At each plate's outer end a rod ties two soft rubber corners together and keeps a foam strip from lifting. The corners have blind holes, 4.3 mm across and 5.6 mm deep, on one axis, with their floors 80 mm apart. Between the corners the rod lies on a plastic wall whose top is 2.25 mm below the axis. The plate's end stands 4 mm inboard of the axis and must not touch the rod. The tray is shaken at up to 168 m/s² and the rods sit at its far ends, so each may weigh 4 g at most. They are pushed in by hand and wiped with detergent or 70% ethanol. Quantity: 24,000 a year.

Mass settles the section. A solid steel rod 4.5 mm across and 80 mm long weighs 10 g, far over the 4 g allowed. Drawn tube of the same diameter with a 0.3 mm wall has 4.0 mm² of steel and weighs 2.5 g.

The diameter gives 0.2 mm of interference in the soft holes, so the rod stays put without glue, and it just rests on the wall below. Its inner side is 1.75 mm clear of the plate.

I use 304 stainless, which stands up to the wiping. The tube is cut to length and chamfered 0.1 mm outside at both ends, so that it enters the rubber without cutting it, then passivated.

The model, in OpenSCAD:

```openscad
// Rod.

$fn = 96;

ROD_D = 4.5;
ROD_L = 80;
ROD_WALL = 0.3;
ROD_CHAMFER = 0.1;

// Wall section, with the outer corners chamfered
rotate_extrude()
    polygon([
        [ROD_D / 2 - ROD_WALL, -ROD_L / 2],
        [ROD_D / 2 - ROD_CHAMFER, -ROD_L / 2],
        [ROD_D / 2, -ROD_L / 2 + ROD_CHAMFER],
        [ROD_D / 2, ROD_L / 2 - ROD_CHAMFER],
        [ROD_D / 2 - ROD_CHAMFER, ROD_L / 2],
        [ROD_D / 2 - ROD_WALL, ROD_L / 2]
    ]);
```
